In an RF matching network for plasma tools, a motor turns a vacuum capacitor. This part carries the capacitor at its drive end and leads its current to the output strap. Positions are from the capacitor's axis at its mounting face, seen from the front.

- Capacitor: 0.7 kg, 60 mm across, reaching forward. Four M4 threads on a 36 mm circle, at 45° to the horizontal. A 20 mm neck passes rearward.
- Four insulating posts behind, 12 mm across with M4 threads: 32 mm left and right, 18 mm up and down. Their ends lie 2 mm behind the mounting face.
- Strap: 16 mm wide, its upright contact face 50 mm to the left. Its M5 screw sits 14 mm behind and 7 mm up, and is driven from the left, with no access behind.
- 22 A at 13.56 MHz, 1.1 kV peak.
- Motor torque: up to 0.33 N·m.
- Earthed lid 38 mm above, earthed wall 60 mm left; keep 5 mm of air. The strap and the key for its screw come through a 44 mm round window in that wall, centred 9 mm behind and 7 mm up.
- 200 a year.

The capacitor is held and connected at the same end, so one piece does both and saves a bolted joint in a 22 A path. It is laser-cut from 2 mm copper, bent once and silver plated, which keeps the bolted faces conductive. The 2 mm fills the space between capacitor and posts; the current itself uses only about 0.02 mm of skin.

The plate is 80 x 52 mm. Its 8 mm corner radii are concentric with the post holes, so each 12 mm post end bears fully. A 21 mm hole clears the neck by 0.5 mm all round. The top edge stays 12 mm below the lid.

On the left a 16 mm wide tongue turns rearward and gives the strap its flat face. The 6.4 mm hole there takes an M5 clinch nut, because nobody can hold a loose nut behind it and 2 mm of copper would hold only 2/0.8 = 2.5 turns. Tumbling rounds the edges against corona.

The model, in OpenSCAD:

```openscad
// Tune plate.

$fn = 96;

SHEET = 2;
M4_CLEAR = 4.5;
CLINCH_SHANK = 6.4;  // M5 thread
TUNE = [-48, 100];  // capacitor axis [x, z]
MOUNT_Y = 166;  // drive-end face of the capacitor
CAP_NECK = 20;
CAP_CIRCLE = 36;
POST_X = 32;
POST_Z = 18;
TUNE_POSTS = [for (s = [-1, 1], t = [-1, 1]) TUNE + [s * POST_X, t * POST_Z]];
STRAP = 16;
STRAP_X = -98;  // the output strap's foot meets the tune plate's lug at this x
STRAP_Y = 168;
STRAP_FOOT = 20;
OUTPUT = [-143, 107];
STRAP_JOINT = [STRAP_Y + STRAP_FOOT - STRAP / 2, OUTPUT[1]];  // its screw is reached through the window
STRAP_Z = [OUTPUT[1] - STRAP / 2, OUTPUT[1] + STRAP / 2];
LUG_ROUND = 6;
eps = 0.01;

function polar(radius, angle, centre = [0, 0]) =
    centre + radius * [cos(angle), sin(angle)];

TUNE_SCREWS = [for (a = [45:90:315]) polar(CAP_CIRCLE / 2, a, TUNE)];

// A plane across x; its coordinates are [y, z].
module at_x(x) {
    translate([x, 0, 0]) rotate([90, 0, 90]) children();
}

// A plane across y that faces the front; its coordinates are [x, z].
module at_y(y) {
    translate([0, y, 0]) rotate([90, 0, 0]) children();
}

// Sheet folded round one outside corner, from the lug's end to the capacitor axis.
module folded(thick = SHEET) {
    end_y = STRAP_Y + STRAP_FOOT;
    bend = [STRAP_X + 2 * thick, MOUNT_Y + 2 * thick];
    steps = 24;
    translate([0, 0, STRAP_Z[0]])
        linear_extrude(STRAP_Z[1] - STRAP_Z[0])
            polygon(concat(
                [[STRAP_X, end_y]],
                [for (i = [0:steps]) polar(2 * thick, 180 + 90 * i / steps, bend)],
                [[TUNE[0], MOUNT_Y], [TUNE[0], MOUNT_Y + thick]],
                [for (i = [0:steps]) polar(thick, 270 - 90 * i / steps, bend)],
                [[STRAP_X + thick, end_y]]
            ));
}

// The lug's outline seen along x, with its free corners rounded.
module lug_outline() {
    hull() {
        translate([MOUNT_Y - 1, STRAP_Z[0]])
            square([1, STRAP]);
        for (z = [STRAP_Z[0] + LUG_ROUND, STRAP_Z[1] - LUG_ROUND])
            translate([STRAP_Y + STRAP_FOOT - LUG_ROUND, z])
                circle(LUG_ROUND);
    }
}

// Round holes through a sheet that has one face on the plane.
module punches(centres, diameter, reach = SHEET) {
    for (c = centres)
        translate(c)
            cylinder(d = diameter, h = 2 * (reach + eps), center = true);
}

difference() {
    union() {
        intersection() {
            folded();
            at_x(STRAP_X - 1)
                linear_extrude(TUNE[0] - STRAP_X + 2)
                    lug_outline();
        }
        at_y(MOUNT_Y + SHEET)
            linear_extrude(SHEET)
                translate(TUNE)
                    offset(r = 8)
                        square([2 * POST_X, 2 * POST_Z], center = true);
    }
    at_y(MOUNT_Y) punches([TUNE], CAP_NECK + 1);
    at_y(MOUNT_Y) punches(concat(TUNE_SCREWS, TUNE_POSTS), M4_CLEAR);
    at_x(STRAP_X) punches([STRAP_JOINT], CLINCH_SHANK);
}
```
